- The part closes the underside of a micro servo and protects its circuit board.
- Datum: case centre, z = 0 at the base. The case above meets it at z 6.3, outline 23.4 x 12.2 mm; four ribs on that case reach down to z 5.5 along the side walls.
- Four screws, 1.0 mm, at (±10.25, ±4.65), with 2.0 mm heads 0.7 high. The heads bear at z 0.6 and clamp the whole case.
- Board: 19.4 x 9.2 mm, its corners cut off by 2.6 mm along each side to pass the screw posts, z 3.1 to 3.9, with components underneath.
- Motor: 10 mm round with two flats 8 mm apart, which face the case's ends, axis x 6.33, from z 3.9 up; its 3.2 mm tail ends at z 2.9. The screws must not clamp it, but a crash must not drive it down.
- Lead: flat ribbon, 3.3 x 1.1 mm, out through the -x end with its top at z 6.3. Tugs must stop here.
- 200,000 a year, -10 to 50 °C.

A shallow ABS tray does this, moulded with its parting at the rim. The floor is 1.1 mm thick, which leaves 2.0 mm for components under the board.

The screw heads sit in corner notches 0.6 mm deep, under solid posts. Pads 0.5 mm high round the posts thicken the wall between notch and tray. The heads still stand 0.1 mm below the base. The notches have a radius of 1.1 mm, because a screw can shift 0.05 mm in its 1.1 mm hole: at the heads' own radius, 1.0 mm, a head could scrape the notch's wall.

A cross-shaped post rises to z 2.6, 0.3 mm short of the motor's tail. It carries nothing in normal use and catches the motor in a crash.

The lead lies in a trough 3.4 mm wide and 1.1 mm deep, inside a collar that stands 1.3 mm out from the end. The trough is open to the parting, so the mould needs no slide. A ridge across it, 0.25 mm high, squeezes the ribbon against the case above. The inner rim has a 0.3 mm lead-in for the board and the locating ribs.

The model, in build123d:

```python
"""Bottom cover."""

from collections import namedtuple
from math import radians, tan
from build123d import *

LENGTH, WIDTH = 23.4, 12.2
SEAM = 6.3
DECK = 17.0
CORNER_R = 0.8
EDGE_R = 0.3
DRAFT = 0.6
WALL = 1.05
FLOOR_T = 1.1
DECK_T = 1.1
PLAY = 0.05
RIB_T = 1.0
COLLAR_OUT = 1.3
COLLAR_WALL = 0.95
WIRE_D = 1.1
LEAD_SLOT_W = 3 * WIRE_D + 0.1
PINCH_W, PINCH_H = 0.9, 0.25  # ridge that grips the lead's insulation
SCREW_X, SCREW_Y, NOTCH_R, NOTCH_H = 10.25, 4.65, 1.1, 0.6  # the notch clears a head that has shifted with its screw
SCREW_CLEAR = 1.1
POST_R = 1.55
PAD_R, PAD_H = 1.9, 1.6  # backs the notch
SCREWS = [(sx * SCREW_X, sy * SCREW_Y) for sx in (-1, 1) for sy in (-1, 1)]
Stage = namedtuple("Stage", "module angle pinion wheel pinion_shift wheel_shift addendum relief backlash")
STAGE_1 = Stage(0.2, 20, 9, 49, 0.5, -0.5, 0.9, 0, 0.2)
OUTPUT_X = -5.5
PIN_X = OUTPUT_X + 6.0
MESH_GROWTH = 0.03  # room in the first mesh for the pinion to grow on its shaft, and for both gears to take up damp
MOTOR_X = PIN_X + STAGE_1.module * (STAGE_1.pinion + STAGE_1.wheel) / 2 + MESH_GROWTH
BLEND_R = 0.25
LEAD_IN = 0.3
MOTOR_D = 10.0
MOTOR_FLATS = 8.0
MOTOR_L = 12.0
MOTOR_TAIL_D = 3.2
MOTOR_TAIL_H = 1.0
MOTOR_Z = DECK - DECK_T - MOTOR_L
MOTOR_STOP_GAP = 0.3
BOARD_T = 0.8
BOARD_Z = MOTOR_Z - BOARD_T
UP = (Align.CENTER, Align.CENTER, Align.MIN)
DOWN = (Align.CENTER, Align.CENTER, Align.MAX)


def level(z):
    return Plane.XY.offset(z)


def corner_blocks(r):
    """Four blocks that run from a radius r round each screw out past the case's corner."""
    with BuildSketch() as blocks:
        with Locations(*[(x + (3 - r) * x / SCREW_X, y + (3 - r) * y / SCREW_Y) for x, y in SCREWS]):
            RectangleRounded(6, 6, r)
    return blocks.sketch


def room(inset=0.0):
    """The inside of the case at a seam, between its four screw posts."""
    with BuildSketch() as inside:
        Rectangle(LENGTH - 2 * (WALL + inset), WIDTH - 2 * (WALL + inset))
        add(corner_blocks(POST_R + inset), mode=Mode.SUBTRACT)
    return inside.sketch


def lean(depth):
    return abs(depth) * tan(radians(DRAFT))


def drafted(outline, z, depth, end_r=0.0):
    """A prism on the outline at z that narrows over its depth, up or down; end_r rounds its far end."""
    start = Plane((0, 0, z), z_dir=(0, 0, depth))
    with BuildPart() as prism:
        with BuildSketch(level(z)):
            add(outline)
        extrude(amount=depth)
        draft([f for f in prism.faces() if abs(f.normal_at().Z) < 0.5], start, DRAFT)
        if end_r:
            fillet(prism.edges().group_by(Axis.Z)[-1 if depth > 0 else 0], end_r)
    return prism.part


def shell_outline(length, r):
    with BuildSketch() as outline:
        RectangleRounded(length, WIDTH, r)
    return outline.sketch


def motor_pocket(z, depth):
    """Relieves the walls and posts round the motor's can."""
    with BuildSketch() as outline:
        with Locations((MOTOR_X, 0)):
            Circle(MOTOR_D / 2 + PLAY + lean(depth))
            Rectangle(MOTOR_FLATS + 0.4, WIDTH, mode=Mode.INTERSECT)
    return drafted(outline.sketch, z, depth)


def collar(height):
    """The part of the lead collar that lies above or below the seam."""
    with BuildSketch() as outline:
        with Locations((WALL / 2 - LENGTH / 2, 0)):
            Rectangle(WALL / 2 + COLLAR_OUT, LEAD_SLOT_W + 2 * COLLAR_WALL, align=(Align.MAX, Align.CENTER))
        fillet(outline.vertices().group_by(Axis.X)[0], EDGE_R + 0.1)
    return drafted(outline.sketch, SEAM, height, EDGE_R)


inner_x = LENGTH / 2 - WALL
with BuildPart() as cover:
    add(drafted(shell_outline(LENGTH, CORNER_R), SEAM, -SEAM, EDGE_R))
    add(drafted(room(), SEAM, FLOOR_T - SEAM, BLEND_R), mode=Mode.SUBTRACT)
    # Lead-in of walls and posts, for the board and the locating ribs
    chamfer(cover.faces().sort_by(Axis.Z)[-1].inner_wires()[0].edges(), LEAD_IN)
    add(motor_pocket(SEAM, BOARD_Z - SEAM), mode=Mode.SUBTRACT)
    # Pads behind the notches, and a post that stands clear of the motor's tail and catches it in a crash
    with BuildSketch(level(FLOOR_T)):
        add(corner_blocks(PAD_R))
        Rectangle(2 * inner_x, WIDTH - 2 * WALL, mode=Mode.INTERSECT)
    extrude(amount=PAD_H - FLOOR_T)
    with BuildSketch(level(FLOOR_T)):
        with Locations((MOTOR_X, 0)):
            Rectangle(MOTOR_TAIL_D, RIB_T)
            Rectangle(RIB_T, MOTOR_TAIL_D)
    extrude(amount=MOTOR_Z - MOTOR_TAIL_H - MOTOR_STOP_GAP - FLOOR_T)
    # Corner notches for the screw heads
    with BuildSketch():
        add(corner_blocks(NOTCH_R))
    extrude(amount=NOTCH_H, mode=Mode.SUBTRACT)
    with Locations(*SCREWS):
        Cone(SCREW_CLEAR / 2, SCREW_CLEAR / 2 + lean(SEAM), SEAM, align=UP, mode=Mode.SUBTRACT)
    # Trough of the lead collar
    add(collar(-WIRE_D - COLLAR_WALL))
    with Locations((-LENGTH / 2, 0, SEAM)):
        Box(4 * COLLAR_OUT, LEAD_SLOT_W, WIRE_D, align=DOWN, mode=Mode.SUBTRACT)
    # Strain relief: a ridge across the trough squeezes the lead against the middle case
    with BuildSketch(Plane.XZ):
        with Locations((-LENGTH / 2, SEAM - WIRE_D)):
            Trapezoid(PINCH_W, PINCH_H, 45, align=(Align.CENTER, Align.MIN))
    extrude(amount=LEAD_SLOT_W / 2, both=True)

result = cover.part
```
